Design the sheet for a servo motor's stator core. The stack is 46.9 mm long, and 50,000 motors a year are planned.

- Rotor: 33 mm across, ten poles, 0.5 mm air gap, 3000 r/min, which gives 250 Hz in the iron. The gap carries about 0.95 T under a magnet.
- Twelve coils, one a tooth, each of 48 turns of wire 0.6 mm over its enamel. Each lies between radii 18.3 and 24.75 mm and builds up to 3.3 mm a side. Finished coils stand only 0.5 mm apart at their closest.
- End insulators locate by a 1.05 mm peg at radius 25.8 mm, on each tooth's centreline.
- Four steel tubes, 5 mm across, are welded to the core's outside at radius 29.5 mm, at 60°, 120°, 240° and 300° from a tooth's centreline.
- The core must fit inside a 60 mm circle.

At 250 Hz eddy losses call for thin sheet, so I take 0.35 mm M270-35A: 134 sheets make 46.9 mm. That is 6.7 million sheets a year, work for a progressive die.

Coils 0.5 mm apart leave no lane for a winding needle. I therefore shear the teeth apart and leave eleven hinges at the rim, so the stack opens flat for winding, rolls shut and is welded at the twelfth joint. Each hinge is 0.35 mm wide beside an oblong eye of 1.4 × 0.4 mm. Opening by 30° stretches it by 0.35 × 0.52 / 2 over 1.0 mm of straight, about 9 %.

The ring is 57 mm outside and 34 mm in the bore. Each tooth gathers 8.9 mm of bore, so its 4.6 mm width works at about 0.95 × 8.9 / 4.6 = 1.8 T, near the steel's limit. Slot openings are 1.5 mm. Every tooth has a 1.2 mm peg hole and a rim notch behind it; four of the notches seat the tubes.

The model, in FreeCAD:

```python
"""Lamination. Twelve teeth, sheared apart but for eleven thin hinges at the rim. The stack is opened flat, wound tooth by tooth, rolled shut and welded at the twelfth joint."""

import math
import FreeCAD as App
import Part
from FreeCAD import Vector

TIE_PCD = 59
TIE_TUBE_D = 5  # a steel tube round each bolt, welded to the core, takes the clamp and carries earth
TEETH = 12
CORE_OD = 57
CORE_BORE = 34
SHEET_T = 0.35
TOOTH_W, SHOE_TIP, SHOE_ROOT, YOKE_FLAT, SLOT_OPENING, SLOT_CORNER = 4.6, 17.5, 18.1, 25, 1.5, 0.3
HINGE_W, HINGE_L, HINGE_EYE, JOINT_GAP = 0.35, 1.4, 0.4, 0.02  # each hinge bends along the whole of its oblong eye
PEG_D = 1.2
PEG_AT = 25.8

Z = Vector(0, 0, 1)


def rise(run, angle):
    return run * math.tan(math.radians(angle))


def turned(shape, angle):
    return shape.rotated(Vector(0, 0, 0), Z, angle)


TOOTH_ANGLES = [k * 360 / TEETH for k in range(TEETH)]
HALF_PITCH = 180 / TEETH
slot_half = lambda x, gap: rise(x, HALF_PITCH) - gap / 2 / math.cos(math.radians(HALF_PITCH))  # from a tooth's middle to the gap between it and the next


def core_outline():
    """The core's rim, with a notch behind each tooth; four of them hold the tie tubes."""
    rim = Part.makeCylinder(CORE_OD / 2, SHEET_T)
    notch = Part.makeCylinder(TIE_TUBE_D / 2, SHEET_T, Vector(TIE_PCD / 2, 0, 0))
    return rim.cut([turned(notch, a) for a in TOOTH_ANGLES])


def slot_corners():
    """One side of a slot that lies along x, from the shoe's tip to the joint in the yoke."""
    tip = (SHOE_TIP, slot_half(SHOE_TIP, SLOT_OPENING))
    on_tooth = [tip, (SHOE_ROOT, TOOTH_W / 2), (YOKE_FLAT, TOOTH_W / 2), (YOKE_FLAT, rise(YOKE_FLAT, HALF_PITCH))]
    turn = App.Rotation(Z, -HALF_PITCH)
    return [turn.multVec(Vector(x, y, 0)) for x, y in on_tooth]


def slot_outline(corner):
    side = slot_corners()
    mouth = Vector(CORE_BORE / 2 - 1, -SLOT_OPENING / 2, 0)
    points = [mouth, *side, *[Vector(p.x, -p.y, 0) for p in reversed([mouth, *side[:-1]])]]
    slot = Part.Face(Part.makePolygon(points + [mouth])).extrude(Z * SHEET_T)
    corners = [e for e in slot.Edges if e.BoundBox.ZLength > SHEET_T / 2 and e.CenterOfMass.x > side[0].x + 0.1]
    return slot.makeFillet(corner, corners)


HINGE_AT = CORE_OD / 2 - HINGE_W - HINGE_EYE / 2
SEAM_ANGLE, *HINGE_ANGLES = [a + HALF_PITCH for a in TOOTH_ANGLES]


def hinge_eye():
    r = HINGE_EYE / 2
    y = HINGE_L / 2 - r
    a, b = Vector(HINGE_AT + r, -y, 0), Vector(HINGE_AT + r, y, 0)
    c, d = Vector(HINGE_AT - r, y, 0), Vector(HINGE_AT - r, -y, 0)
    outline = Part.Wire([
        Part.LineSegment(a, b).toShape(),
        Part.Arc(b, Vector(HINGE_AT, y + r, 0), c).toShape(),
        Part.LineSegment(c, d).toShape(),
        Part.Arc(d, Vector(HINGE_AT, -y - r, 0), a).toShape(),
    ])
    return Part.Face(outline).extrude(Z * SHEET_T)


slot = slot_outline(SLOT_CORNER)
eye = hinge_eye()
# the joints start inside the slots
joint = Part.makeBox(HINGE_AT - YOKE_FLAT, JOINT_GAP, SHEET_T, Vector(YOKE_FLAT, -JOINT_GAP / 2, 0))
seam = Part.makeBox(CORE_OD - YOKE_FLAT, JOINT_GAP, SHEET_T, Vector(YOKE_FLAT, -JOINT_GAP / 2, 0))
peg = Part.makeCylinder(PEG_D / 2, SHEET_T, Vector(PEG_AT, 0, 0))

sheet = core_outline().cut(Part.makeCylinder(CORE_BORE / 2, SHEET_T))
sheet = sheet.cut([turned(slot, a + HALF_PITCH) for a in TOOTH_ANGLES])
sheet = sheet.cut([turned(eye, a) for a in HINGE_ANGLES])
sheet = sheet.cut([turned(joint, a) for a in HINGE_ANGLES])
sheet = sheet.cut(turned(seam, SEAM_ANGLE))
sheet = sheet.cut([turned(peg, a) for a in TOOTH_ANGLES])  # behind the tooth, where the flux parts

result = sheet.removeSplitter()
Part.show(result)
```
